We need the lower body shell of a 0.8 kg radio-controlled flying wing that lands on grass; 10,000 a year. Datum: centre line, y aft, z up from the chord plane.

- Upper shell: meets it at z 0.5, with tapered 9.2 mm sockets at (±126, 180) and (±108, 254).
- Wing panels: butt at x ±118, with sockets 20 mm deep and 33 mm long from y 164 and 274.
- Battery tray: 47 mm wide, underside at z -18, y 35 to 211. A strap 20 mm wide loops round battery and tray, 36 mm across, and passes beneath.
- Battery: 178 g, 34 x 25 mm front face at y 22. Assume a 13 m/s nose impact.
- Camera: 26 mm square at y 53, looking down. With it aboard, the battery is strapped up to 88 mm further aft.
- Motor plate: foot at y 338, pushing forward; thrust is 6.5 N.
- Servo plugs, 2.5 x 7.9 mm, enter near x ±69, y 230, behind a 6 mm spar that crosses at y 225 just above the joint. Their leads come from the wing panels along y 225, in grooves 5 mm wide, open below, with the roof at z -4.

Electronics inside need cooling air. Owners must find the balance point, y 206, by touch.

The shell must be light, take knocks and hold the battery in a crash. I mould it in bead foam, with walls round the bay 5 mm thick measured upright, about 4 mm square to the steep flanks, and its ports drawn from below.

The nose is solid for up to 60 mm ahead of the pack. At 13 m/s the pack carries 0.5 x 0.178 x 13² = 15 J. Light bead foam crushes at about 0.3 MPa, so the 34 x 25 mm face meets 255 N and needs 59 mm to stop. A plain nose with 25 mm of bead foam ahead of the pack would fall 34 mm short, and more at the face's lower corners, which would have only about 10 mm. So a block of rigid foam that crushes at 1 MPa, 34 x 25 mm and 28 mm deep, is glued into a pocket ahead of the pack, across both shells; once the bead foam ahead of it is squashed against the ground, it stops the pack in 18 mm. To close round the block, the nose is 35 mm longer than the plain one, which leaves about 4 mm of bead foam under the block's lower front corners; 25 mm longer would leave under 3 mm, which wouldn't fill. The crash needs a test. With the camera aboard the pack lies further aft and only its strap holds it back, so that needs a test too.

I ask the upper shell's designer for the same longer nose, with the hatch following its skin, and for a pocket over the block: 34.2 mm wide, 9.6 mm high from the joint, and from y -6.8 back into the bay. Block and longer nose add about 7 g, some 200 mm ahead of the balance point, and so bring the balance about 2 mm forward; a test flight must show whether the pips still stand right.

Two rails carry the tray, 39 mm apart, so the strap passes between them. They widen into shelves for the electronics. Two 9 mm wide ramps let in air, and a 16 mm one is the camera's window.

Four 9 mm pegs with 5 degrees of taper locate the upper shell. A ridge 24 mm wide stands ahead of the motor plate and takes its push. Grooves and ports lead the servo wires in, and small pips at x ±100, y 206 mark the balance point.

The model, in CadQuery:

```python
"""Pod belly."""

import math
import cadquery as cq

BELLY = 36  # chord plane over the floor
PARTING = 0.5  # the moulds part, and the pod's shells meet, this far over the chord plane
EDGE = 3  # trailing edges, the thinnest foam that fills
REFLEX = 1.8  # the trailing edge stands this high
DRAFT = 2  # pockets
SEAM_DRAFT = 1  # faces that meet in a seam
GLUE_GAP = 0.1
LEAD_SWEEP, TRAIL_SWEEP = 18, 9.5
POD_WALL = 5
BALANCE_X, BALANCE_Y, PIP_D, PIP_Z = 100, 206, 6, -10


def station(x):
    """A row of the straight, tapered part of the wing. The top runs out hollow and the bottom is deepest well aft, more so
    toward the tip: this reflex holds the nose up with the elevons neutral, at about 13 m/s."""
    lead = 102 + x * math.tan(math.radians(LEAD_SWEEP))
    trail = 339 + x * math.tan(math.radians(TRAIL_SWEEP))
    return (x, lead, trail, 0, 13.5 - x / 80, 24, 8.8 - x / 170, 38 + x / 60, 3)


POD_ROWS = [
    (0, -40, 357, 0, 44, 58, BELLY, 43.5, 1.1),  # the nose is long enough to close round the crush block
    (15, -38, 357, 0, 43, 58, BELLY, 43.5, 1.1),
    (30, -26, 357, 0, 40, 58.2, 34, 43.7, 1.1),
    (43, 4, 356, 0, 35, 55.4, 30, 41.5, 1.2),
    (54, 45, 356, 0, 30, 50.8, 24, 37.3, 1.3),
    (63, 84, 355, 0, 24, 44, 18, 32, 1.5),
    (72, 110, 355, 0, 18.5, 35, 12, 33, 2.0),
    (85, 126, 355, 0, 14, 27, 9, 37, 2.6),
    *map(station, (103, 123, 144)),
]
TAIL_Y = 355
TAIL_TRIM = [(24, TAIL_Y, 2), (26, 349, 3), (75, 345, 4), (92, 362, 0), (92, 380, 0)]
ROOT_X = 118
KEY_YS, KEY_LENGTH, KEY_REACH, KEY_R = (164, 274), 33, 20, 3
SPAR_Y = 225
LEAD_GROOVE, LEAD_ROOF, LEAD_TURN_X, LEAD_END_Y = 5, -4, 251, 260
LEAD_PORT = (63, 75, 221, 239)  # where the servo's plug passes up into the bay, from x to x and y to y
BATTERY, BATTERY_Y, BATTERY_TRAVEL = (34, 105, 25), 22, 88  # 3S 2200 mAh pack; it goes aft to balance a payload
BAY = [(21, BATTERY_Y - 0.7, 2), (22, 48, 6), (41, 64, 12), (60, 112, 40), (111, 148, 6), (112, 217, 6), (76, 218, 4), (76, 232, 4),
       (112, 233, 4), (112, 245, 4), (87, 246, 6), (86, 300, 8), (56, 332, 8), (31, 332, 6), (24, 316, 6)]
BAY_FLOOR, CHANNEL_HALF = -18, 19.5  # level of the rails under the tray; the strap passes between them
SHELF_YS = (88, 181)  # here the rails widen to shelves for controller, receiver and plugs
REAR_FLOOR, REAR_RIB_YS = -14, (236, 244)  # the rib on which the servos' plugs lie
BELLY_END, KEEL_HALF, KEEL_Z = 322, 22, -4
BELLY_TAIL = [(180, BELLY_END, 0), (76, BELLY_END, 6), (60, 338, 6), (KEEL_HALF, 338, 3), (KEEL_HALF, 380, 0)]
PEGS = [(side * x, y) for x, y in ((126, 180), (108, 254)) for side in (1, -1)]
PEG_D, PEG_H, PEG_TAPER = 9, 5, 5
CAMERA_Y = 53
PORTS = [(32, 9, 44, 70, 83), (-32, 9, 44, 70, 83), (0, 16, 16, CAMERA_Y - 7, CAMERA_Y + 7)]
THRUST_Z, MOTOR_Y = 24.5, 339.5  # middle of the motor's base
THRUST_ANGLE = 8  # the shaft rises aft, so that the thrust passes through the centre of gravity
MOUNT_THICK = 2
PLATE_THICK = 3
PLATE_DROP = 23.5
PLATE_FRONT = -MOUNT_THICK - PLATE_THICK  # along the shaft from the motor's base
RIDGE_HALF, RIDGE_LENGTH, RIDGE_HEIGHT = 12, 7, 3.5  # in the belly; the plate's foot bears on it under thrust
TRAY_HALF, TRAY_THICK, TRAY_FRONT, TRAY_BACK = 23.5, 2, 35, BATTERY_Y + BATTERY_TRAVEL + BATTERY[1] - 4
PAD_THICK = 1
BATTERY_Z = BAY_FLOOR + TRAY_THICK + PAD_THICK
CRUSH_DEPTH = 28  # block of rigid foam, 1 MPa, as wide and high as the pack's face; it stops the pack in a crash
FAR = 60  # a cutter's reach past the skin


def faired(rows, steps=2):
    """Rows along the cubic B-spline that has the given rows as its control points."""
    ends = [[2 * a - b for a, b in zip(rows[i], rows[j])] for i, j in ((0, 1), (-1, -2))]
    cage, out = [ends[0], *rows, ends[1]], []
    for k in range((len(rows) - 1) * steps + 1):
        i = min(k // steps, len(rows) - 2)
        t = k / steps - i
        weights = ((1 - t) ** 3, 3 * t**3 - 6 * t * t + 4, -3 * t**3 + 3 * t * t + 3 * t + 1, t**3)
        out.append([sum(w * v for w, v in zip(weights, column)) / 6 for column in zip(*cage[i:i + 4])])
    return out


def curve(points):
    return cq.Edge.makeSpline([cq.Vector(*p) for p in points], parameters=list(range(len(points))))


def ordinate(s, height, crest, tail, hollow):
    """Height of an aerofoil's side at the part s of its chord: an ellipse to the crest, then a cubic."""
    if s <= crest:
        return height * math.sqrt(1 - (1 - s / crest) ** 2)
    t = (s - crest) / (1 - crest)
    return tail + (height - tail) * (1 - t * t * (hollow - (hollow - 1) * t))


def aerofoil(row):
    x, lead, trail, rise, top, crest, bottom, keel, hollow = row
    spots = [(s := 1 - math.cos(k * math.pi / 24), lead + s * (trail - lead)) for k in range(13)]
    tail = EDGE / 2 + rise / 20  # the same thickness, measured upright on the curled tip
    upper = [(x, y, rise + ordinate(s, top, crest / 100, tail + REFLEX, hollow)) for s, y in spots]
    lower = [(x, y, rise - ordinate(s, bottom, keel / 100, tail - REFLEX, 1.2)) for s, y in spots]
    back = cq.Edge.makeLine(cq.Vector(*lower[-1]), cq.Vector(*upper[-1]))
    return cq.Wire.assembleEdges([curve(upper[::-1] + lower[1:]), back])


def lofted(rows):
    return cq.Solid.makeLoft([aerofoil(row) for row in faired(rows)])


def both_sides(half):
    return [*half, *((-x, y, r) for x, y, r in reversed(half))]


def oblong(x0, x1, y0, y1, r=0):
    return [(x0, y0, r), (x1, y0, r), (x1, y1, r), (x0, y1, r)]


def outline(corners, grow=0, z=0):
    """The closed line round these corners, which run anticlockwise, grown all round, at height z."""
    points, arcs = [cq.Vector(x, y, z) for x, y, _ in corners], []
    for k, point in enumerate(points):
        come, go = (point - points[k - 1]).normalized(), (points[(k + 1) % len(points)] - point).normalized()
        turn = math.atan2(come.cross(go).z, come.dot(go))
        out = (come + go).cross(cq.Vector(0, 0, 1)).normalized()
        point = point + out * (grow / math.cos(turn / 2))
        r = corners[k][2] and max(corners[k][2] + (grow if turn > 0 else -grow), 0.2)
        reach, bulge = r * math.tan(abs(turn) / 2), math.copysign(r / math.cos(turn / 2) - r, turn)
        arcs.append((point - come * reach, point - out * bulge, point + go * reach))
    edges = []
    for k, (start, middle, end) in enumerate(arcs):
        edges.append(cq.Edge.makeLine(arcs[k - 1][2], start))
        if corners[k][2]:
            edges.append(cq.Edge.makeThreePointArc(start, middle, end))
    return cq.Wire.assembleEdges(edges)


def tapered(corners, z0, z1, taper, grow=0):
    """The outline at z0, drawn to z1; it narrows by the taper, or widens if that is negative."""
    far = grow - abs(z1 - z0) * math.tan(math.radians(taper))
    return cq.Solid.makeLoft([outline(corners, grow, z0), outline(corners, far, z1)], True)


def pocket(corners, floor, mouth, grow=0):
    """A moulded pocket: true to size at its floor, drafted to its mouth."""
    return tapered(corners, floor, mouth, -DRAFT, grow)


def trimmer(corners, reach=FAR, draft=SEAM_DRAFT):
    """A cutter that leaves walls drafted both ways from the parting."""
    far = reach * math.tan(math.radians(draft))
    levels = ((far, PARTING - reach), (0, PARTING), (far, PARTING + reach))
    return cq.Solid.makeLoft([outline(corners, *level) for level in levels], True)


def shaft_frame():
    """On the motor's base: y aft along the shaft, z up."""
    return cq.Location((0, MOTOR_Y, THRUST_Z), (1, 0, 0), THRUST_ANGLE)


def root_seam(closed_at):
    """The keyed seam between stub and panel, closed to an outline at that x, outboard of the seam."""
    keys = [corner for y in KEY_YS for corner in (
        (ROOT_X, y, KEY_R), (ROOT_X + KEY_REACH, y, KEY_R),
        (ROOT_X + KEY_REACH, y + KEY_LENGTH, KEY_R), (ROOT_X, y + KEY_LENGTH, KEY_R))]
    corners = [(ROOT_X, 100, 0), *keys, (ROOT_X, 400, 0), (closed_at, 400, 0), (closed_at, 100, 0)]
    return corners[::-1]


def pod_trimmers():
    stub_end = trimmer(root_seam(ROOT_X + FAR), reach=20)
    return [stub_end, stub_end.mirror("YZ"), trimmer(both_sides(TAIL_TRIM), draft=DRAFT)]


BELLY_PLAN = both_sides([(180, -60, 0), *BELLY_TAIL])


def cone_at(x, y, z0, z1, d, taper):
    height = z1 - z0
    return cq.Solid.makeCone(d / 2, d / 2 - height * math.tan(math.radians(taper)), height, cq.Vector(x, y, z0), cq.Vector(0, 0, 1))


def cored(skin, plan, wall, way):
    """The room within a plan, from the parting up (way 1) or down (-1) to a wall's thickness short of the skin."""
    room = tapered(plan, PARTING - way, PARTING + way * 45, DRAFT)
    return skin.moved(cq.Location((0, 0, -way * wall))).intersect(room)


def belly_room(skin):
    """The bay, less the sill under the pack's nose, the tray's rails with their shelves, and the rear rib."""
    front, back = SHELF_YS
    rail = [(CHANNEL_HALF, TRAY_FRONT - 2, 0), (TRAY_HALF + 1, TRAY_FRONT - 2, 0), (TRAY_HALF + 1, front, 3), (FAR + 5, front, 0),
            (FAR + 5, back, 0), (TRAY_HALF + 1, back, 3), (TRAY_HALF + 1, TRAY_BACK, 2), (CHANNEL_HALF, TRAY_BACK, 2)]
    rail = pocket(rail, BAY_FLOOR, -BELLY)
    sill = pocket(oblong(-FAR, FAR, 0, TRAY_FRONT - 2 * GLUE_GAP), BATTERY_Z, -BELLY)
    rib = pocket(oblong(-FAR - 5, FAR + 5, *REAR_RIB_YS), REAR_FLOOR, -BELLY)
    return cored(skin, both_sides(BAY), POD_WALL, -1).cut(sill, rail, rail.mirror("YZ"), rib)


def crush_pocket():
    """Ahead of the pack, open above and into the bay; the crush block's top stands in the upper shell."""
    half, front = BATTERY[0] / 2, BATTERY_Y - 0.7 - CRUSH_DEPTH
    return pocket(oblong(-half, half, front, BATTERY_Y), BATTERY_Z, PARTING + 1, GLUE_GAP)


def belly_port(x, width, ramp, front, back):
    """A ramp in the belly that opens into the bay's floor."""
    half = width / 2
    mouth = outline(oblong(x - half - 1, x + half + 1, ramp, back + 1, 3), z=-BELLY - 2)
    throat = outline(oblong(x - half, x + half, front, back, 3), z=BAY_FLOOR - 0.5)
    return cq.Solid.makeLoft([mouth, throat], True)


def plate_ridge():
    (_, y0, z0), (_, y1, z1) = (
        (shaft_frame() * cq.Location((0, PLATE_FRONT, -PLATE_DROP + up))).toTuple()[0] for up in (-1, RIDGE_HEIGHT))
    return (
        cq.Workplane("YZ")
        .polyline([(y0, z0), (y1, z1), (y1 - RIDGE_LENGTH / 2, z1), (y0 - RIDGE_LENGTH, z0)])
        .close()
        .extrude(RIDGE_HALF, both=True)
    )


def lead_groove():
    """From the servo in the wing forward, then inboard across panel and belly to the port; only the inboard part cuts this shell."""
    half = LEAD_GROOVE / 2
    plan = [(LEAD_PORT[1] - 3, SPAR_Y - half, 0), (LEAD_TURN_X + half, SPAR_Y - half, 6 + half), (LEAD_TURN_X + half, LEAD_END_Y, 0),
            (LEAD_TURN_X - half, LEAD_END_Y, 0), (LEAD_TURN_X - half, SPAR_Y + half, 6 - half), (LEAD_PORT[1] - 3, SPAR_Y + half, 0)]
    return pocket(plan, LEAD_ROOF, -20)


def lead_ways():
    """Open below in the belly: each side's groove and port."""
    left = [lead_groove(), pocket(oblong(*LEAD_PORT, 2), LEAD_ROOF + 1, -BELLY)]
    return left + [way.mirror("YZ") for way in left]


def make_pod_belly():
    skin = lofted([(-row[0], *row[1:]) for row in POD_ROWS[:0:-1]] + POD_ROWS)
    # keel, which closes the motor room from below
    keel = cq.Workplane("XY", origin=(0, BELLY_END + 5, KEEL_Z)).box(
        2 * KEEL_HALF + 4, TAIL_Y - BELLY_END, REFLEX - KEEL_Z, centered=(True, False, False))
    belly = cq.Workplane(obj=skin).union(keel).intersect(cq.Workplane(obj=tapered(BELLY_PLAN, PARTING, -FAR, SEAM_DRAFT)))
    for cutter in pod_trimmers():
        belly = belly.cut(cq.Workplane(obj=cutter))
    belly = belly.cut(cq.Workplane(obj=belly_room(skin))).cut(cq.Workplane(obj=crush_pocket()))
    for port in PORTS:
        belly = belly.cut(cq.Workplane(obj=belly_port(*port)))
    for way in lead_ways():
        belly = belly.cut(cq.Workplane(obj=way))
    for side in (1, -1):
        belly = belly.union(cq.Workplane(obj=cone_at(side * BALANCE_X, BALANCE_Y, PIP_Z, PIP_Z + 3, PIP_D / 2, -30)))
    pegs = cq.Workplane("XY", origin=(0, 0, PARTING)).pushPoints(PEGS).circle(PEG_D / 2).extrude(PEG_H, taper=PEG_TAPER)
    return belly.union(plate_ridge()).union(pegs)


result = make_pod_belly()
```
